This part ties the two uprights of a robot's torso frame together, carries a computer, and gives the outer covers their lower fixing points. Measure sideways from the centre line and upward along the uprights from their foot.
- Uprights: square steel tube, 25 mm, centred at ±70; the part lies on their front faces.
- Computer: 1.1 kg, four M4 screws at ±37.5 and 362.5 / 437.5, driven from behind.
- Covers: M4 screws at ±179, heights 435 and 455. The covers are formed plastic and must be adjustable by 1.5 mm in every direction.
- A cable bundle runs up the right side and is tied at 107.
- A person may lean on the chest cover with 150 N towards the back; assume one side takes all of it.
- The covers' walls begin about 210 from the centre line.
- 200 robots a year.

The uprights are steel and the joint is permanent, so the part is 4 mm S235, laser cut and welded to them.

The middle is a panel 150 mm wide, from 352 to 477 up the frame, which holds the computer's four screws in 4.5 mm holes. Its side edges fall on the tubes' faces at ±75, so there is a step of tube beside them for a weld.

From there two wings, 40 mm high, reach out to ±188 for the covers. The push comes down the chest cover's wall, about 210 out, so it acts further out than the screws. With the whole 150 N on one wing, the bending moment at the tube's edge is 150 × 127.5 = 19.1 N m. A section of 40 × 4 has a modulus of 107 mm³, so the stress is about 179 MPa, against a yield of 235.

The cover holes are 7 mm for M4 screws under wide washers, which gives the 1.5 mm each way. Two 5 mm holes, 14 mm apart, take the cable tie.

The model, in CadQuery:

```python
"""Lower cross plate."""

import cadquery as cq

SIDES = (-1, 1)
PLATE = 4
CLEARANCE = {3: 3.4, 4: 4.5, 5: 5.5, 6: 6.6, 8: 9}
FLOAT_D = 7
UPRIGHT_Y = 70
LOWER_WING = 445
WING_Y = 179
WING_BOLTS = 20
COMPUTER_V = 400
VESA = 75
TIE_Y = 107
TIE_HOLES = 14
WING_H = 40


def grid(du, dv, u=0, v=0):
    """The corners of a hole pattern du by dv about (u, v); a pair if one of them is 0."""
    return sorted({(u + a * du / 2, v + b * dv / 2) for a in SIDES for b in SIDES})


v = LOWER_WING
low = COMPUTER_V - 48
high = LOWER_WING + 32
bolts = grid(VESA, VESA, 0, COMPUTER_V)
d = CLEARANCE[4]

inner, outer, under, over = UPRIGHT_Y + 5, WING_Y + 9, v - WING_H / 2, v + WING_H / 2
wings = cq.Workplane("XY").center(0, v).rect(2 * outer, WING_H).extrude(PLATE)
plate = (
    cq.Workplane("XY")
    .center(0, (low + high) / 2)
    .rect(2 * inner, high - low)
    .extrude(PLATE)
    .union(wings)
    .edges("|Z and (<X or >X or <Y or >Y)")
    .fillet(4)
    .edges("|Z")
    .edges(cq.selectors.BoxSelector((-inner - 1, under - 1, -1), (inner + 1, over + 1, PLATE + 1)))
    .fillet(6)
)

result = (
    plate.faces(">Z")
    .workplane(origin=(0, 0, 0))
    .pushPoints(grid(2 * WING_Y, WING_BOLTS, 0, v))
    .hole(FLOAT_D)
    .pushPoints(bolts)
    .hole(d)
    .pushPoints(grid(TIE_HOLES, 0, TIE_Y, v))
    .hole(5)  # cable tie
)
```
